Inside a crawler's round camera barrel, an N20 gearmotor drives a steel worm through an 8.5 mm hole in a flat floor, and this part mounts the motor under that floor, on the worm's axis; 120 a year, greased, in dry gas. The floor has M2 threads 10 mm to each side of the axis, set 1 mm outward, and the barrel's inner wall has a radius of 39.7 mm about a centre 34 mm inward. The motor's face is 12 mm wide between those threads and 10 mm the other way, with a 4 mm boss 0.7 mm high, M1.6 threads 4.5 mm to each side and a 10 mm shaft, which enters an 8.5 mm deep hole in the worm; the worm's 7 mm end stops 0.1 mm inside the floor's hole, turns at 180 rpm and pushes back with up to 125 N, which nothing else takes up.

Besides holding the motor, the plate has to be the worm's rear thrust bearing. That settles the material: brass, against which greased steel can run. The push spreads over the ring between the worm's end and the 4.1 mm centre hole, at less than 10 MPa. The M2 screws sit 1 mm off the axis, so the plate pries on its outer edge: 125 × 5.1 / 4.1 = 156 N, or 78 N a screw.

It is laser-cut from 2 mm sheet. At that thickness the motor's shaft reaches 7.9 mm into the worm's 8.5 mm hole and doesn't bottom, and the 0.7 mm boss stays below the running face.

The plate is 26 mm long, so that its M2 screws lie clear of the 12 mm motor. The outer edge steps back from 5.1 mm at the middle to 3.2 mm at the ends, and so follows the round wall with at least 0.3 mm of clearance. The M1.6 screws are countersunk, because the plate must lie flat on the floor and the worm's end turns over their edges. The countersinks are 3.6 mm wide, which a standard M1.6 head needs to lie flush: at 3.2 mm the heads could stand 0.2 mm proud, hold the plate off the floor and rub on the worm's end.

The model, in CadQuery:

```python
"""Tilt plate."""

import cadquery as cq

CLEAR = {1.6: 1.8, 2: 2.4, 2.5: 2.9, 3: 3.4, 4: 4.5, 5: 5.5, 6: 6.6}
SINK = {1.6: 3.6, 2: 4.48, 3: 6.72}  # countersunk heads
TILT_PLATE_T = 2
TILT_PLATE_SCREWS = [(1, 10), (1, -10)]

N20_SCREWS = [(0, 4.5), (0, -4.5)]


def make_tilt_plate():
    return (
        cq.Workplane("XY")
        .polyline([(-5, -13), (3.2, -13), (5.1, -5), (5.1, 5), (3.2, 13), (-5, 13)])
        .close()
        .extrude(TILT_PLATE_T)
        .edges("|Z and (<Y or >Y)")
        .fillet(2)
        .edges("|Z and >X")
        .fillet(5)
        .faces(">Z")
        .workplane(origin=(0, 0, TILT_PLATE_T))
        .hole(4.1)
        .pushPoints(TILT_PLATE_SCREWS)
        .hole(CLEAR[2])
        .pushPoints(N20_SCREWS)
        .cskHole(CLEAR[1.6], SINK[1.6], 90)
    )


result = make_tilt_plate()
```
